Design the body, 5,000 a year, of an ethanol-wiped bench rack that keeps two rows of eight 1.5 mL tubes in view at 22 mm pitch, leaning 10° outward. Measured from the bench and the centreline, each tube axis passes 14 mm out at 38.2 mm height, where a snap-in collar needs a 12.6 mm hole in a 2.5 mm panel, and each tip (radius 1.8 mm) rests 8.5 mm out at 5.1 mm height, taking 70 N. Between the rows slides a magnet bar, 189 x 11.2 x 22.7 mm, underside at 5.7 mm, with 45° bevels of 1.3 mm below and 2.6 mm above; it leaves at either end, must not enter upside down, and has two sprung pads 75 mm from mid-length, 1.1 mm proud with 22° ramps, which give 0.8 mm in travel and rest free when home.

The track, the roof and the tubes' supports run lengthwise, so I extrude one hollow section in 6063-T6 and anodise it. Aluminium also leaves the magnets alone.

- **Roof:** two 10° slopes, 2.5 mm thick, put the sixteen holes square to the tubes.
- **Track:** 45° flanks carry the bar's lower bevels, 0.3 mm above the floor. A keel under the roof guides its top with 0.3 mm of lift. The flats, 8.0 mm below and 6.2 mm above, stop an inverted bar.
- **Notches:** 0.9 mm deep in the keel, 75 mm either side of the middle, with 22° ramps. The pads rest 0.1 mm short of their tops.
- **Gutters:** the tips stand beside the edge of the inner foot ribs, so the 70 N passes almost straight to the bench.
- **Windows:** 182.4 mm long, leaving four legs of 3.8 x 4.6 mm. They are milled last, because the closed section is stiffer for drilling.

CAD program (build123d, mm):

```python
"""Frame."""

from math import cos, radians, tan
from build123d import *

LENGTH, WIDTH, HEIGHT = 190, 43.8, 39.8
LEAN = 10  # of the roof slopes and the tubes
RIDGE_W, ROOF_T, WALL_T = 10.4, 2.5, 4.6
KNEE_Z, ROOT_Y, LEDGE_Y = 20, 17.2, 12.5  # the walls curve in from the knee to the toe outside, the ledge inside
BASE_W, BASE_R, TOE_H, TOE_SLOPE = 40.8, 1.5, 3, 30
FOOT_W, FOOT_H, INNER_FOOT_Y = 2.8, 1.7, 10
RAIL_Z, LIP_Z, RAILS_W = 6.7, 26.5, 11.8  # crests of the floor's rails and of the keel's lips
TRACK_W, TRACK_LEAD = 10.6, 0.5  # between the crests, where the 45 degree flanks start; mouth chamfer
FLOOR_Z, CEILING_Z = 5.4, 28.7
GUTTER_Y, GUTTER_Z, GUTTER_W, GUTTER_FLARE = 8.3, 5.1, 3.6, 0.8
NECK_W, NECK_Z, HIP_W, HIP_Z, KEEL_R = 7, 33.5, 12.4, 29.3, 1.5
EDGE_R = 0.6  # along the eaves
DIE_R = 0.4  # on the section's other corners
WINDOW_L, WINDOW_R = 182.4, 2
PLACES, PITCH = 8, 22
ROW_Y = 14
HOLE_D, HOLE_LEAD = 12.6, 0.3
NOTCH_X, NOTCH_DEPTH = 75, 0.9  # two ramped notches in the keel take the bar's pads
NOTCH_D, NOTCH_L, RAMP_L, RAMP_ANGLE = 10, 2, 3, 22  # of the notches and the pads alike


def rise(run, angle):
    return run * tan(radians(angle))


def roof_z(y, depth=0):
    """Height of a roof slope at y, or of a plane that deep under it."""
    return HEIGHT - rise(y - RIDGE_W / 2, LEAN) - depth / cos(radians(LEAN))


def toe_z(y):
    """Height of the base's slope, which is also the window sill."""
    return TOE_H + rise(BASE_W / 2 - y, TOE_SLOPE)


PLACE_X = [(i - (PLACES - 1) / 2) * PITCH for i in range(PLACES)]
FLOOR_W, CEILING_W = TRACK_W - 2 * (RAIL_Z - FLOOR_Z), TRACK_W - 2 * (CEILING_Z - LIP_Z)


def seat(x, side):
    """A tube place on the roof: z along the tube, y toward the ridge; side -1 is the front row."""
    return Pos(x, side * ROW_Y, roof_z(ROW_Y)) * Rot(X=-side * LEAN) * Rot(Z=90 + side * 90)


SEATS = [seat(x, side) for side in (-1, 1) for x in PLACE_X]


def frame_section():
    side, inside, toe = WIDTH / 2, WIDTH / 2 - WALL_T, BASE_W / 2
    foot_in, foot_out = INNER_FOOT_Y - FOOT_W / 2, INNER_FOOT_Y + FOOT_W / 2
    gutter_in, gutter_out = GUTTER_Y - GUTTER_W / 2, GUTTER_Y + GUTTER_W / 2
    root = (ROOT_Y, toe_z(ROOT_Y))
    with BuildSketch() as section:
        with BuildLine():  # feet, toe, wall and roof
            FilletPolyline((0, FOOT_H), (foot_in, FOOT_H), (foot_in, 0), (foot_out, 0), (foot_out, FOOT_H),
                           (toe - FOOT_W, FOOT_H), (toe - FOOT_W, 0), (toe, 0), (toe, TOE_H), root, radius=DIE_R)
            TangentArc((side, KNEE_Z), root, tangent=(0, -1))
            FilletPolyline((side, KNEE_Z), (side, roof_z(side)), (RIDGE_W / 2, HEIGHT), radius=EDGE_R)
            Polyline((RIDGE_W / 2, HEIGHT), (0, HEIGHT), (0, FOOT_H))
        make_face()
        with BuildLine():  # the void: track, rail, gutter, ledge, wall, roof and keel
            FilletPolyline((0, FLOOR_Z), (FLOOR_W / 2, FLOOR_Z), (TRACK_W / 2, RAIL_Z), (RAILS_W / 2, RAIL_Z),
                           (gutter_in, GUTTER_Z), (gutter_out, GUTTER_Z), (gutter_out + GUTTER_FLARE, RAIL_Z),
                           (LEDGE_Y, RAIL_Z), radius=DIE_R)
            TangentArc((inside, KNEE_Z), (LEDGE_Y, RAIL_Z), tangent=(0, -1))
            FilletPolyline((inside, KNEE_Z), (inside, roof_z(inside, ROOF_T)), (NECK_W / 2, roof_z(NECK_W / 2, ROOF_T)),
                           (NECK_W / 2, NECK_Z), (HIP_W / 2, HIP_Z), (RAILS_W / 2, LIP_Z), (TRACK_W / 2, LIP_Z),
                           (CEILING_W / 2, CEILING_Z), (0, CEILING_Z), radius=[DIE_R] + 3 * [KEEL_R] + 3 * [DIE_R])
            Line((0, CEILING_Z), (0, FLOOR_Z))
        make_face(mode=Mode.SUBTRACT)
        mirror(about=Plane.YZ)
    return section.sketch


def bevelled(width, bottom, top, lower_bevel, upper_bevel):
    """The section of the bar or of its track."""
    with BuildSketch() as section:
        with Locations((0, (bottom + top) / 2)):
            Rectangle(width, top - bottom)
        chamfer(section.vertices().group_by(Axis.Y)[0], lower_bevel)
        chamfer(section.vertices().group_by(Axis.Y)[-1], upper_bevel)
    return section.sketch


def detents(crest):
    """Both notches, or both pads: a round crest at that height, with a ramp on either side."""
    flat, fall = NOTCH_L / 2, rise(RAMP_L, RAMP_ANGLE)
    with BuildPart() as humps:
        for x, drop in ((-flat - RAMP_L, fall), (-flat, 0), (flat, 0), (flat + RAMP_L, fall)):
            with BuildSketch(Plane.YZ.offset(NOTCH_X + x)), Locations((0, crest - drop - NOTCH_D / 2)):
                Circle(NOTCH_D / 2)
        loft(ruled=True)
        mirror(about=Plane.YZ)
    return humps.part


with BuildPart() as frame:
    with BuildSketch(Plane.YZ):
        add(frame_section())
    extrude(amount=LENGTH / 2, both=True)
    # Side windows, flush with the roof's underside and the slope of the base
    with BuildPart(mode=Mode.SUBTRACT) as windows:
        inner, outer = GUTTER_Y, WIDTH / 2 + 1
        with BuildSketch(Plane.YZ):
            Polygon((inner, toe_z(inner)), (outer, toe_z(outer)),
                    (outer, roof_z(outer, ROOF_T)), (inner, roof_z(inner, ROOF_T)), align=None)
        extrude(amount=WINDOW_L / 2, both=True)
        fillet(windows.edges().filter_by(Plane.YZ).filter_by(Axis.Z, reverse=True), WINDOW_R)
        mirror(about=Plane.XZ)
    # Collar holes, square to the slopes
    with Locations(SEATS):
        CounterSinkHole(HOLE_D / 2, HOLE_D / 2 + HOLE_LEAD, depth=ROOF_T + 1, counter_sink_angle=90)
    # Rounded corners of the base
    with BuildSketch():
        with GridLocations(LENGTH, BASE_W, 2, 2):
            Rectangle(2 * BASE_R, 2 * BASE_R)
        with GridLocations(LENGTH - 2 * BASE_R, BASE_W - 2 * BASE_R, 2, 2):
            Circle(BASE_R, mode=Mode.SUBTRACT)
    extrude(amount=toe_z(ROOT_Y), mode=Mode.SUBTRACT)
    # Lead-in at both mouths of the track
    for way in (Plane.YZ, Plane.YZ.rotated((0, 0, 180))):
        with BuildSketch(way.offset(LENGTH / 2 - TRACK_LEAD)) as mouth:
            width = 2 * GUTTER_Y
            add(bevelled(width, FLOOR_Z, CEILING_Z, (width - FLOOR_W) / 2, (width - CEILING_W) / 2))
            fillet(mouth.vertices(), DIE_R)
        extrude(amount=TRACK_LEAD, taper=-45, mode=Mode.SUBTRACT)
    add(detents(CEILING_Z + NOTCH_DEPTH), mode=Mode.SUBTRACT)

result = frame.part
```
